Lower half of a drone's slide-out battery, which also forms the aircraft's belly. Datum: table z = 0, centreline x = 0, y rearward from the midpoint between the rotors.

- **Frame ahead:** a wall from y -7.35 to -6.05 with its top edge at z 8.75. The opening above that edge is 20.1 mm wide at the bottom and widens upward by 3.5° a side. The battery must latch there, hold 6 N rearward and release with one finger from below. A connector's face is at y -11.0.
- **Lid above:** joint at z 19.8; its screw bosses end at z 18.2, at (±11.5, -2.2) and (±10.1, 42.9). Screws of 1.4 mm reach 3.8 mm below that.
- **Cell:** 20 x 37 x 9 mm on a 1 mm pad, from y 3.7.
- **Charge board:** 17.8 mm wide, y -9.65 to 2.1, underside at z 15.1.

The belly is flat at z 7, about 27 mm wide. Lying on a flat surface must not open the latch. 200,000 a year.

A separate catch would add a spring and a pin, so the latch is a tongue in the floor of the ABS moulding. Walls are 0.9 mm to save weight.

The tongue is 8 mm wide. From the root to y -1.9 it is 1.0 mm thick and flush with the belly; ahead of that it is thicker, with a low finger pad and one groove. Its barb drops 0.75 mm behind the frame's wall. Lifted by that much at the barb, 13.5 mm from the root, as the battery slides in, it bends almost only in the thin 7.9 mm and strains 1.5 x 1.0 x 0.75 x 13.5/(13.5³ - 5.6³) = 0.7% at the root, which ABS takes repeatedly. A finger presses nearer the root: even behind the pad, 6 mm from the root, the same lift strains 3 x 1.0 x 0.75/(6 x (3 x 13.5 - 6)) = 1.1% and takes about 5 N, and on the pad less. A tongue 1.5 mm thick, with the pad back to the root, strains 3 x 1.75 x 0.75/(6 x (3 x 13.5 - 6)) = 1.9% under that press and takes about 25 N, too much for ABS at every change of battery and for one finger. The floor behind the root is as thick as the tongue, so bending does not gather in a thin wall. At the barb, 6 N over 8 x 0.75 mm is 1 MPa.

A rim 0.5 mm high runs round three sides of the tongue and stands lower than the pad, so a flat surface cannot press it.

Four columns, tied to the walls by ribs, have pilots 4.5 mm deep. Side ribs carry the charge board at z 15.1. A mould slide forms the gap between latch and front snout.

The part in CadQuery (millimetres):

```python
"""Battery tray."""

import math
import cadquery as cq

WALL, GAP, DRAFT = 1, 0.1, 0.6
SKIN = 0.9  # the tray's wall
PILOT_D = 1.1
BOSS_D = 3.1
RING_BOTTOM = 21
SEAM = 27.2
HULL_HALF = 15.5
BELLY_HALF = 13.4
BELLY = 7
BELLY_R = 2
TAIL = [(BELLY, 48, 55.7), (SEAM, 51.7, 59.9)]  # z, y of the rear face, x + y of the corner facets
BAY_Y = -5.9
BAY_WALL = 1.3
NECK_HALF = 10.1
RAIL_T = 1.2
TRAY_TOP = 19.8
SNOUT_Y = -10.8
SNOUT_Z = 12.6
LID_SCREWS, LID_SEAT = [(11.5, -2.2), (10.1, 42.9)], 19.4
LATCH_W, LATCH_SLIT, LATCH_ROOM, LATCH_ROOT, LATCH_TIP, LATCH_TOP, SILL = 8, 0.7, 1.15, 6, -9.4, 9.8, 8.75
LATCH_T, LATCH_PAD, LATCH_BARB, LATCH_BED, GUARD_W, GUARD_H = 1, 0.25, 0.75, 4.4, 1.4, 0.5
GRIP_RIB_Y = 43
CHARGE_BOARD = (8.9, -9.65, 2.1)
CHARGE_Z = 15.1


def both_sides(points):
    return [*points, *[(-p[0], *p[1:]) for p in reversed(points) if p[0]]]


def outline(points):
    """A sketch through points; a third number rounds that corner."""
    sketch = cq.Sketch().polygon([p[:2] for p in [*points, points[0]]])
    for p in points:
        if len(p) > 2:
            corner = cq.selectors.NearestToPointSelector((p[0], p[1], 0))
            sketch = sketch.reset().vertices(corner).fillet(p[2])
    return sketch.reset()


def prism(plane, points, span):
    return cq.Workplane(plane).workplane(offset=span[0]).placeSketch(outline(points)).extrude(span[1] - span[0])


def block(x, y, z):
    middle = (sum(x) / 2, sum(y) / 2, sum(z) / 2)
    return cq.Workplane("XY", origin=middle).box(abs(x[1] - x[0]), abs(y[1] - y[0]), abs(z[1] - z[0]))


def rib(x, y, span):
    """A block with its tip at span[0], which widens by the draft toward its root at span[1]."""
    width, length = abs(x[1] - x[0]), abs(y[1] - y[0])
    growth = 2 * abs(span[1] - span[0]) * math.tan(math.radians(DRAFT))
    return (
        cq.Workplane("XY", origin=(sum(x) / 2, sum(y) / 2, span[0]))
        .rect(width, length)
        .workplane(offset=span[1] - span[0])
        .rect(width + growth, length + growth)
        .loft(ruled=True)
    )


def tail_at(z, inset):
    (low, *a), (high, *b) = TAIL
    return [u + (v - u) * (z - low) / (high - low) - slant * inset for u, v, slant in zip(a, b, (1.15, 1.55))]


def tail_facets(inset):
    """All that lies ahead of the tail's facets."""
    plans = []
    for z in (BELLY - 1, SEAM + 2):
        y, corner = tail_at(z, inset)
        plan = outline(both_sides([(corner - y, y), (20, corner - 20), (20, -60)]))
        plans.append(plan.moved(cq.Location(cq.Vector(0, 0, z))))
    return cq.Workplane("XY").placeSketch(*plans).loft(ruled=True)


def keel(inset):
    """The fuselage below the seam, battery included."""
    side = [(HULL_HALF - inset, SEAM), (HULL_HALF - 0.1 - inset, RING_BOTTOM), (BELLY_HALF - 0.88 * inset, BELLY + inset, BELLY_R - inset)]
    return prism("XZ", both_sides(side), (-60, 37.5)).intersect(tail_facets(inset))


def bay_front(z):
    """The bay's front wall leans for draft."""
    return BAY_Y - (RING_BOTTOM - z) * 0.012


LID_PLACES = both_sides(LID_SCREWS)


def cassette(inset):
    """The battery's share of the belly, with the snout that enters the frame."""
    bay = prism("YZ", [(BAY_Y + 0.35 + inset, 0), (BAY_Y + GAP + inset, 24), (60, 24), (60, 0)], (-20, 20))
    floor, front, half = SNOUT_Z + inset, SNOUT_Y + inset, NECK_HALF - inset
    snout = prism("YZ", [(BAY_Y + 2, floor), (front + 0.1, floor + 0.08), (front, TRAY_TOP), (front, 24), (BAY_Y + 2, 24)], (-20, 20))
    snout = snout.intersect(prism("XZ", both_sides([(half - 0.1, SNOUT_Z), (half, TRAY_TOP), (half, 24)]), (0, 20)))
    return keel(inset).intersect(bay).union(snout)


def latch_way():
    """The slits round the latch and its way through the front wall."""
    half = LATCH_W / 2 + LATCH_SLIT
    return block((-half, half), (BAY_Y - 1, LATCH_ROOT), (BELLY - 1, LATCH_TOP + LATCH_ROOM))


def guard(inset):
    """The plan of the rim round the latch, drawn in by inset on all sides."""
    half, front, rear = LATCH_W / 2 + LATCH_SLIT + 0.05, BAY_Y + 0.4, LATCH_ROOT + 0.8
    inner, outer = half + inset, half + GUARD_W - inset
    return outline(both_sides([(inner, rear + inset, 1 + inset), (inner, front + inset), (outer, front + inset), (outer, rear + GUARD_W - inset, 1 + GUARD_W - inset)]))


tray = (
    cassette(0)
    .cut(cassette(SKIN))
    .cut(block((-20, 20), (-20, 60), (TRAY_TOP, 30)))
    .cut(latch_way())
)

# The latch: a tongue, thin and flush from its root to the grooved finger pad, and its barb behind the frame's sill
catch = bay_front(SILL) - BAY_WALL - 0.15
tongue = [(LATCH_ROOT + 0.5, BELLY), (BAY_Y + 4, BELLY), (BAY_Y + 3.5, BELLY - LATCH_PAD), (BAY_Y + 0.35, BELLY - LATCH_PAD), (BAY_Y + 0.35, SILL + 0.1), (catch, SILL + 0.1), (catch, SILL - LATCH_BARB), (catch - 0.4, SILL - LATCH_BARB),
          (LATCH_TIP, SILL + 0.4), (LATCH_TIP, LATCH_TOP - 0.06), (BAY_Y + 1.5, LATCH_TOP), (BAY_Y + 4, BELLY + LATCH_T), (LATCH_ROOT + 0.5, BELLY + LATCH_T)]
tray = tray.union(prism("YZ", tongue, (-LATCH_W / 2, LATCH_W / 2)))
bed = [(LATCH_ROOT, BELLY + 0.5), (LATCH_ROOT, BELLY + LATCH_T), (LATCH_ROOT + LATCH_BED - 1, BELLY + LATCH_T), (LATCH_ROOT + LATCH_BED, BELLY + SKIN), (LATCH_ROOT + LATCH_BED, BELLY + 0.5)]
tray = tray.union(prism("YZ", bed, (-LATCH_W, LATCH_W)))  # the floor is as thick as the tongue at its root
groove = block((1 - LATCH_W / 2, LATCH_W / 2 - 1), (BAY_Y + 1.15, BAY_Y + 2.65), (BELLY - 1, BELLY))
tray = tray.cut(groove.edges("|Z").fillet(0.7))

# a rim round the latch keeps a flat surface from pressing it
tip = guard(GUARD_H * math.tan(math.radians(10))).moved(cq.Location(cq.Vector(0, 0, -GUARD_H)))
rim = cq.Workplane("XY").placeSketch(guard(0), tip).loft(ruled=True)
tray = tray.union(rim.translate((0, 0, BELLY)))
slope = 2 * 0.5 * math.tan(math.radians(30))
grip = (
    cq.Workplane("XY", origin=(0, GRIP_RIB_Y, BELLY))
    .slot2D(14, 2)
    .workplane(offset=-0.5)
    .slot2D(14 - slope, 2 - slope)
    .loft(ruled=True)
)
tray = tray.union(grip)

# Screw columns tied to the walls, and ribs that carry the charge board
mouth = LID_SEAT - RAIL_T
height = mouth - BELLY
boss_root = BOSS_D / 2 + height * math.tan(math.radians(DRAFT))
columns = cq.Workplane("XY")
for x, y in LID_PLACES:
    columns = columns.union(cq.Workplane(obj=cq.Solid.makeCone(boss_root, BOSS_D / 2, height, cq.Vector(x, y, BELLY))))
    columns = columns.union(rib((x, math.copysign(20, x)), (y - SKIN / 2, y + SKIN / 2), (mouth, BELLY)))
for side in (1, -1):
    rear, x = CHARGE_BOARD[2] + GAP, (side * (CHARGE_BOARD[0] - 0.5), side * (CHARGE_BOARD[0] + 0.4))
    columns = columns.union(rib(x, (SNOUT_Y, rear + WALL), (CHARGE_Z, BELLY)))
    columns = columns.union(block(x, (rear, rear + WALL), (CHARGE_Z, CHARGE_Z + 1.5)))
tray = tray.union(columns.intersect(cassette(SKIN / 2)))

# Blind holes for thread-forming screws, with a lead-in
floor = LID_SEAT - 5.7
pilot = (
    cq.Workplane("XZ")
    .polyline([(0, floor), (PILOT_D / 2, floor), (PILOT_D / 2, mouth - 0.3), (PILOT_D / 2 + 0.3 * math.tan(math.radians(25)), mouth), (0, mouth)])
    .close()
    .revolve(360, (0, 0, 0), (0, 1, 0))
)
for x, y in LID_PLACES:
    tray = tray.cut(pilot.translate((x, y, 0)))

result = tray
```
